The camera of a pipe crawler rides on an arm with two parallel side rails. This part ties the rails together and carries the camera's cable between them. Measure along the rails from the head pivot, and across from the middle.
- The rails' inner faces are 82 apart, and the rails are 16 high.
- Room along the rails: from 45 to 190 from the head pivot.
- The cable is 5 mm thick. It arrives 28 to one side at the foot end and must leave on the middle line at the head end, without sharp bends.
- A rubber sleeve of 6.2 outside diameter under each end of the cover must be held fast.
- A thin flat cover closes the foot end of the cable's path, up to 82 from the pivot.
- When the crawler leans 30 degrees, the arm's head is pushed sideways with about 35 N.
- Wet and gritty; 200 a year.

Two jobs meet here: stiffness across the arm and a gentle path for the cable. A plate does both. It is 131 long, 82 wide and 7 thick, milled from 6061-T6 and anodised.

Three M3 threads in each edge, spread over 107 mm, hold the rails parallel against the sideways push. The edge strips stay 9.5 wide beside the pocket, so these blind threads end in solid metal.

The cable enters through a slot 7 wide, crosses a broad pocket 63 wide and leaves through a second slot on the middle line. The pocket lets it swing over in an easy curve and takes weight out. Everything is cut 5.6 deep from one side, which leaves a floor of 1.4. A 6.2 sleeve is therefore squeezed by 0.6 when the cover goes on. Six M3 threads take the cover.

CAD program (build123d, mm):

```python
"""Arm web. x runs along the rails and ends at the arm's head, y runs across; the top is at z = 0."""

import functools
from math import acos, radians, sin, tan
from build123d import *

SIDES = (1, -1)  # the robot's left, then its right
X, Y, Z = Vector(1, 0, 0), Vector(0, 1, 0), Vector(0, 0, 1)
PITCH = {2: 0.4, 2.5: 0.45, 3: 0.5, 4: 0.7, 5: 0.8, 6: 1, 8: 1.25}
RAIL_X = 41
WEB_FROM = -183
WEB_TO = -52
WEB_T = 7
DUCT_IN = -28
DUCT_OUT = -82
DUCT_DEPTH = 5.6
WEB_SCREWS = [WEB_FROM + 12, (WEB_FROM + WEB_TO) / 2, WEB_TO - 12]
ARM_COVER_SCREWS = [(u, s * 36.5) for s in SIDES for u in (WEB_FROM + 5, (WEB_FROM + DUCT_OUT) / 2)] + [(DUCT_OUT - 6, s * 9) for s in SIDES]


def on_end(way, y, points):
    return [Plane((a, y, b), x_dir=X, z_dir=Y * way).location for a, b in points]


def on_top(way, z, points):
    return [Plane((a, b, z), x_dir=X, z_dir=Z * way).location for a, b in points]


def outline(*corners):
    """A face from corners (a, b) or (a, b, radius)."""
    points, ends, edges = [Vector(*c[:2]) for c in corners], [], []
    for k, (p, corner) in enumerate(zip(points, corners)):
        back, on = (points[k - 1] - p).normalized(), (points[(k + 1) % len(points)] - p).normalized()
        radius, half = corner[2] if len(corner) > 2 else 0, acos(max(-1, back.dot(on))) / 2
        reach = radius / tan(half)
        ends.append((p + back * reach, p + (back + on).normalized() * (radius / sin(half) - radius) if radius else None, p + on * reach))
    for k, (start, middle, end) in enumerate(ends):
        if (start - ends[k - 1][2]).length > 1e-6:
            edges.append(Edge.make_line(ends[k - 1][2], start))
        if middle is not None:
            edges.append(Edge.make_three_point_arc(start, middle, end))
    face = Face(Wire(edges))
    return face if face.normal_at().Z > 0 else -face


def rounded_box(a0, a1, b0, b1, radius):
    return outline((a0, b0, radius), (a1, b0, radius), (a1, b1, radius), (a0, b1, radius))


@functools.cache
def turned(*profile):
    """A solid of revolution about z from corners (r, z) or (r, z, radius)."""
    with BuildPart() as body:
        with BuildSketch(Plane.XZ):
            add(outline(*profile))
        revolve(axis=Axis.Z)
    return body.part


def tube(bore, outside, z0, z1, edge=0.0):
    r, s = bore / 2, outside / 2
    if not edge:
        return turned((r, z0), (s, z0), (s, z1), (r, z1))
    return turned((r + edge, z0), (s - edge, z0), (s, z0 + edge), (s, z1 - edge), (s - edge, z1), (r + edge, z1), (r, z1 - edge), (r, z0 + edge))


def cut(tool, places):
    with Locations(*places):
        add(tool, mode=Mode.SUBTRACT)


def holes(places, d, depth):
    cut(tube(0, d, -depth, 0), places)


def thread_depth(d, grip, pitch=None):
    return round(grip + 1.6 * (pitch or PITCH[d]), 1)


def tapped_holes(places, d, grip, pitch=None):
    """Blind threads for screws that go in by grip, with the drilled hole under them."""
    pitch = pitch or PITCH[d]
    depth, core = thread_depth(d, grip, pitch), round((d - pitch) / 2, 3)
    end = round(depth + 1.7 * pitch, 1)
    cut(turned((0, 0), (d / 2, 0), (d / 2, -depth), (core, -depth), (core, -end), (0, -end - core * tan(radians(20)))), places)


start, end, low, half = WEB_FROM + 14, DUCT_OUT - 14, DUCT_IN - 3.5, 3.5
with BuildPart() as web:
    with BuildSketch():
        add(rounded_box(WEB_FROM, WEB_TO, -RAIL_X, RAIL_X, 0))
    extrude(amount=-WEB_T)
    with BuildSketch():  # the cable's duct; beyond the cover the cable lifts out of it
        add(outline((WEB_FROM - 1, low), (end, low, 8), (end, -half, 6), (WEB_TO + 1, -half), (WEB_TO + 1, half), (end, half, 6), (end, -low, 8), (start, -low, 8),
                    (start, DUCT_IN + half, 6), (WEB_FROM - 1, DUCT_IN + half)))
    extrude(amount=-DUCT_DEPTH, mode=Mode.SUBTRACT)
    holes(on_top(1, 0, ARM_COVER_SCREWS), 3, WEB_T)  # M3
    for s in SIDES:
        tapped_holes(on_end(s, s * RAIL_X, [(u, -WEB_T / 2) for u in WEB_SCREWS]), 3, 5)

result = web.part
```
